This is the left half of the gantry's front beam, 12 a year. Datum: the gantry's mid-length, where the right half is welded on in line, and the beam's centreline at mid-height. It ends 5,170 mm to the left, and the post's centre is at 4,950. A steel backing ring 25 long, made to fit the bore with 1 mm of play, sits at mid-length, half of it in each half of the beam.

The carriage track lies on the top face, 150 above the centreline; the post's pad is welded to the underside, 150 below. A hold-down strip sits on the rear face and cable-tray brackets on the front face, each 100 from the centreline. The three brackets take M8 screws at 1,016, 3,436 and 5,146 from mid-length, 20 and 100 above the centreline. Once the gantry stands, the bracket screws can be reached from the front only.

The full beam spans 9,900 mm with 8.3 kN of spread dead load and 5.5 kN rolling along it. Rolling load may sag it 8 mm.

The neighbours' faces set a 200 x 300 mm box, so a sawn S235 hollow section fits directly and only the wall is open. I take 8 mm. At midspan, 13.6 kN m from the rolling load and 10.3 from dead load give 38 MPa, and the rolling load sags the beam 6 mm.

Strength would allow less, but the bracket screws can't have nuts inside. Eight millimetres gives an M8 thread more than six turns; a 5 mm wall would give four. The six holes are drilled in a jig and tapped.

The weld falls where bending is greatest, so it must go through the whole wall. The end is bevelled 7 mm deep over 4 mm of length, leaving a 1 mm land. With the other half it forms a V of about 60°, welded from outside onto the backing ring behind its root. The 8 mm wall leaves a bore of 184 x 284 mm, so the ring is 183 x 283 outside. The far end stays square for its cap.

The part in build123d (millimetres):

```python
"""Left front beam."""

from build123d import *

X, Y, Z = Vector(1, 0, 0), Vector(0, 1, 0), Vector(0, 0, 1)
ON_FLOOR = (Align.CENTER, Align.CENTER, Align.MIN)
SIDES = (-1, 1)
BEAM_L, BEAM_W, BEAM_H, BEAM_WALL, BEAM_Y, BEAM_Z = 10340, 200, 300, 8, 920, 2540
WELD_LAND = 1
WELD_BEVEL = 4
LID_X = 4840
LID_BOLTS = (500, 1720)
TRAY_JOINTS = (980, 3400)
TRAY_END = 5180
BRACKET_XS = sorted(s * x for s in SIDES for x in (*TRAY_JOINTS, TRAY_END - 70))
BRACKET_BOLT_DX = 36
BRACKET_BOLT_ZS = (2710, 2790)


def at(x, y, z, up=Z, along=None):
    """A place: the piece's z points along up, its x along along; a piece that lies level keeps its y upward."""
    return Location(Plane((x, y, z), along or (X if abs(up.Z) > 0.9 else Z.cross(up)), up))


def holes(d, points, way, depth):
    with Locations([at(*p, way) for p in points]):
        Cylinder(d / 2, depth, align=ON_FLOOR, mode=Mode.SUBTRACT)


def hollow_section(w, h, wall):
    """Cold-formed tube to EN 10219: the corner radius is twice the wall."""
    with BuildSketch() as section:
        RectangleRounded(w, h, 2 * wall)
        RectangleRounded(w - 2 * wall, h - 2 * wall, wall, mode=Mode.SUBTRACT)
    return section.sketch


def beam(end, lid=0):
    """The left or right length of a beam, along z from the gantry's middle; its x points to the rear, its y up."""
    with BuildPart() as piece:
        extrude(hollow_section(BEAM_W, BEAM_H, BEAM_WALL), amount=end * BEAM_L / 2)
        joint = piece.faces().sort_by(Axis((0, 0, 0), Z * end))[0]
        chamfer(joint.outer_wire().edges(), BEAM_WALL - WELD_LAND, WELD_BEVEL, reference=joint)
        if lid:
            holes(8, [(lid * (LID_BOLTS[1] / 2 - BEAM_Y), BEAM_H / 2, LID_X + s * LID_BOLTS[0] / 2) for s in SIDES], -Y, BEAM_WALL)
    return piece.part


def bracket_holes(end):
    holes(8, [(-BEAM_W / 2, z - BEAM_Z - BEAM_H / 2, x - BRACKET_BOLT_DX) for x in BRACKET_XS if x * end > 0 for z in BRACKET_BOLT_ZS], X, BEAM_WALL)


with BuildPart() as piece:
    add(beam(-1))
    bracket_holes(-1)

result = piece.part
```
